Inside a welding machine's lifting column, this wall closes the box between two side plates 154 mm apart, from the foot plate up to a cap 985 mm higher. Two rail seats, 30 mm wide, stand on its front at 51 mm either side of the centreline. When the boom is fully out, each of four rail blocks, 84 mm long, pushes its rail sideways with up to 2,800 N, acting 46 mm in front of this wall. A bearing housing for the screw's foot is drawn against the front by two M6 screws, 27 mm either side of centre and 19 mm above the foot plate. One goes into each of 60 columns a year.

The sideways push is what sizes this wall, because it tries to roll the rail seats over. One block makes 2,800 × 46 = 129 N m. Spread over the block's 84 mm only, that bends a 12 mm plate to about 64 MPa, which S235 carries with a wide margin. An 8 mm plate would see 144 MPa and be less than a third as stiff, and the boom's end would show it.

So it is 12 mm S235, 154 by 985 mm, cut by laser and welded in on all four edges. There is no fold or rib; the side plates are only 11 mm from each seat and do that work.

The same thickness gives the bearing housing's M6 screws two diameters of thread, cut right through, so no nuts are needed inside the closed column.

The model, in build123d:

```python
"""Column front."""

from build123d import *

PITCH = {3: 0.5, 4: 0.7, 5: 0.8, 6: 1.0, 8: 1.25, 10: 1.5, 12: 1.75}
COLUMN_W = 170
COLUMN_H = 1005
COLUMN_WALL = 8
FRONT_WALL_T = 12
PLATE_T = 20
COLUMN_IN = COLUMN_W - 2 * COLUMN_WALL
FRONT_WALL_Y = 37
FOOT_BLOCK = (68, 66, 24)
CUT = Mode.SUBTRACT
DOWN = (Align.CENTER, Align.CENTER, Align.MAX)
TURNED = {"+Z": (0, 0, 0), "-Z": (180, 0, 0), "+X": (0, 90, 0), "-X": (0, -90, 0), "+Y": (-90, 0, 0), "-Y": (90, 0, 0)}


def span(size, middle=0):
    return middle - size / 2, middle + size / 2


def grid(xs, ys, zs):
    """Every point with one of these x, y and z; a single number stands for itself."""
    xs, ys, zs = (v if isinstance(v, (list, tuple)) else [v] for v in (xs, ys, zs))
    return [(x, y, z) for x in xs for y in ys for z in zs]


def facing(side, points):
    """Places on a face that looks toward that side."""
    return [Location(point, TURNED[side]) for point in points]


def block(xs, ys, zs, mode=Mode.ADD):
    with Locations(tuple(sum(v) / 2 for v in (xs, ys, zs))):
        Box(*(abs(b - a) for a, b in (xs, ys, zs)), mode=mode)


def drill(side, points, d, depth):
    with Locations(*facing(side, points)):
        Cylinder(d / 2, depth, align=DOWN, mode=CUT)


def tap(side, points, size, depth, blind=True):
    """A thread at its major diameter; under a blind one the tap drill goes three pitches on."""
    drill(side, points, size, depth)
    if blind:
        drill(side, points, round(size - PITCH[size], 1), depth + 3 * PITCH[size])


FOOT_BLOCK_HOLES = grid(span(54), FRONT_WALL_Y - FOOT_BLOCK[1], FOOT_BLOCK[2] / 2)
FOOT_BLOCK_Z = 7

with BuildPart() as wall:
    block(span(COLUMN_IN), (0, FRONT_WALL_T), (0, COLUMN_H - PLATE_T))
    tap("-Y", [(x, 0, z + FOOT_BLOCK_Z) for x, _, z in FOOT_BLOCK_HOLES], 6, FRONT_WALL_T, blind=False)

result = wall.part
```
